The electronics boxes on our robot's arm are open on both sides. You're doing the plate that closes a side and cools what's inside.

With the datum at the middle of the opening, the landing is 280 mm long and runs to 52 mm above and below. Its corners are cut at 45°, starting at x = 140, y = 42. M4 threads sit at x = ±39.3 and ±118, y = ±42, for button-head screws 10 mm long that may reach 7 mm in.

A servo drive, or on one plate a camera switch, with a 76 × 44 mm base is bonded to the plate's inner face and has no other heat sink. The seam is bedded in sealant against rain and hosing. Three boxes with two sides each make 180 plates a year.

Heat sets the material and the screws set the thickness. Aluminium spreads the drive's heat from a 76 × 44 mm base over a plate of 280 × 104 mm, open to the air. At 3 mm thick, a 10 mm screw reaches exactly the 7 mm of thread allowed.

5052-H32 sheet resists weather well, and a laser cuts outline and holes in one pass, so 180 a year need no tool. The plate stays flat, which the bonded drive needs for good contact.

The outline follows the landing, with 10 mm corner cuts on the same 45° line. Eight 4.5 mm holes take the screws.

The part in FreeCAD (millimetres):

```python
"""Box plate."""

import FreeCAD as App
import Part
from FreeCAD import Vector

BOX = dict(length=280, high=56, rows=42, screw=(4, 10), columns=4, slope=14)
PLATE_T = 3
CLEAR = {3: 3.4, 4: 4.5, 5: 5.5, 6: 6.6, 8: 9, 10: 11, 12: 13.5}


def outline(points):
    """A face through (x, y)."""
    corners = [Vector(x, y, 0) for x, y in points]
    return Part.Face(Part.makePolygon(corners + corners[:1]))


def holes(places, d, depth):
    return [Part.makeCylinder(d / 2, depth, Vector(x, y, 0)) for x, y in places]


def box_screws(b):
    span = b["length"] - 2 * b["slope"] - 16
    return [(span * (i / (b["columns"] - 1) - 0.5), s * b["rows"]) for i in range(b["columns"]) for s in (-1, 1)]


b = BOX

x, y, c = b["length"] / 2, b["high"] - 4, b["slope"] - 4
plate = outline([(x, c - y), (x, y - c), (x - c, y), (c - x, y), (-x, y - c), (-x, c - y), (c - x, -y), (x - c, -y)]).extrude(Vector(0, 0, PLATE_T))

result = plate.cut(holes(box_screws(b), CLEAR[b["screw"][0]], PLATE_T))
Part.show(result)
```
